The earthing switch's shaft carries a disc on which all its locks and stops act. Angles run anticlockwise from the front, starting at the line to the load switch's shaft. Closing turns the disc +90°.

- Shaft: 25 mm, two flats 18 apart, parallel to 0° when open.
- Stop: fixed 10 mm pin at 270°, radius 50; it ends the travel both ways.
- Snap spring: its link turns on an M6 shoulder screw at radius 50 and pushes from a fixed point at 180°. It must hold both end positions equally.
- Interlock bar: 24 wide, 8 thick, at 0°. Its end stands 56.5 mm from the axis to block an open switch, 71.5 to free it.
- To block a closed switch: at 90° a pawl 22 wide drops from 71.5 to 61 mm, and an 8 mm key bolt at 240° moves in from 71.5 to 61.5.

A hand may force it with 250 N at 270 mm. 150 a year.

Every lock becomes a cut-out in one flat plate, so the angles between them come straight from the laser. The disc is 8 mm S355, as thick as the interlock bar, and 140 mm across, which clears the freed bar by 1.5 mm. It is tapped, tumbled and zinc plated.

At 0° a notch 28 wide and 15 deep takes the bar. Its 2 mm of play on each side lets the bar enter if the disc stands 1.5° off. Closing carries this notch to 90°, where the pawl drops into it, so one notch serves both. A second, 12 wide and 10 deep, is cut at 150° and arrives at 240° for the key bolt.

A curved slot at radius 50, from 180° to 270°, runs over the stop pin and gives the 90° of travel. The link's M6 thread is at 135° and moves to 225°, 45° either side of the spring's line.

Forced by hand, 67.5 N m puts at most 67.5 / 0.0565 = 1.2 kN on the bar.

The part in CadQuery (millimetres):

```python
"""Switch disc."""

import math
import cadquery as cq

JOURNAL_D = 25
FLATS = 18
DISC_R = 70
DISC_T = 8
NOTCH = (24, 15)
CRANK_R = 50
SWITCH_TURN = 90
SLOT_PLAY = 0.8
NOTCH_PLAY = 4
PILLAR_PIN = 10
KEY_NOTCH = (12, 10, 150)


def polar(r, angle):
    return r * math.cos(math.radians(angle)), r * math.sin(math.radians(angle))


def disc():
    """Notched for the interlock bar."""
    notch = (
        cq.Workplane("XY")
        .center(DISC_R, 0)
        .rect(2 * NOTCH[1], NOTCH[0] + NOTCH_PLAY)
        .extrude(DISC_T)
    )
    return cq.Workplane("XY").circle(DISC_R).extrude(DISC_T).cut(notch).cut(flatted_hole())


def make_switch_disc():
    """The stop pillar runs in its slot."""
    pillar_hole = (
        cq.Workplane("XY")
        .pushPoints([polar(CRANK_R, 180 - SWITCH_TURN / 2)])
        .circle(6 / 2)
        .extrude(DISC_T)
    )
    key_notch = (
        cq.Workplane("XY")
        .transformed(rotate=(0, 0, KEY_NOTCH[2]))
        .center(DISC_R, 0)
        .rect(2 * KEY_NOTCH[1], KEY_NOTCH[0])
        .extrude(DISC_T)
    )
    return (
        disc()
        .cut(arc_slot(CRANK_R, 270 - SWITCH_TURN, SWITCH_TURN))
        .cut(pillar_hole)
        .cut(key_notch)
    )


def arc_slot(r, start, turn, pin=PILLAR_PIN):
    """The pin runs free of its sides and meets its ends."""
    short = math.degrees((SLOT_PLAY - 0.1) / r)
    first, middle, last = start + short, start + turn / 2, start + turn - short
    inner = r - pin / 2 - SLOT_PLAY
    outer = r + pin / 2 + SLOT_PLAY
    return (
        cq.Workplane("XY")
        .moveTo(*polar(outer, first))
        .threePointArc(polar(outer, middle), polar(outer, last))
        .tangentArcPoint(polar(inner, last), relative=False)
        .threePointArc(polar(inner, middle), polar(inner, first))
        .tangentArcPoint(polar(outer, first), relative=False)
        .close()
        .extrude(DISC_T)
    )


def flatted_hole(d=JOURNAL_D, across=FLATS):
    flats = cq.Workplane("XY").rect(2 * d, across + 0.2).extrude(DISC_T)
    return cq.Workplane("XY").circle(d / 2 + 0.1).extrude(DISC_T).intersect(flats)


result = make_switch_disc()
```
